A light tubular bridge carries hoses across a machine frame and must come off for transport. This part ends each of its two legs.

- Above: the leg, a 50 × 50 × 3 mm steel tube, upright on the centre. It will be closed at its other end.
- Below: a flat steel plate, 130 × 180 mm, with a 25 mm hole in its centre and two M10 threads on its long centre line, 70 mm either side.
- Load per leg: 150 N down, and 100 N of hose pull along that line, 200 mm above the lower plate.
- Eight a year, painted with the bridge.

The load is small: 100 N × 0.2 m = 20 N m, which pulls the far bolt with about 125 N. What matters is a flat joint that fitters can open from above. I use a 10 mm S235 plate, laser cut, as thick as needed to stay flat when the leg is welded on.

The outline repeats the 130 × 180 mm of the plate below, so the painted joint has no ledge that collects dust. Two 11 mm holes meet the M10 threads. They lie 45 mm from the leg's faces, so a spanner turns freely past the weld.

A 25 mm hole in the centre opens into the leg. It vents the tube during welding and lines up with the hole below.

CAD program (build123d, mm):

```python
"""Bridge foot."""

from build123d import *

CLEAR = {5: 5.5, 6: 6.6, 8: 9, 10: 11, 12: 13.5, 16: 17.5, 20: 24}
VENT = 25
STUB_PLATE = (130, 180, 10)
STUB_BOLTS = [(0, 70), (0, -70)]


def circles(spots, d, mode=Mode.SUBTRACT):
    with Locations(*spots):
        Circle(d / 2, mode=mode)


with BuildPart() as piece:
    with BuildSketch():
        RectangleRounded(*STUB_PLATE[:2], 6)
        Circle(VENT / 2, mode=Mode.SUBTRACT)
        circles(STUB_BOLTS, CLEAR[10])
    extrude(amount=STUB_PLATE[2] / 2, both=True)

result = piece.part
```
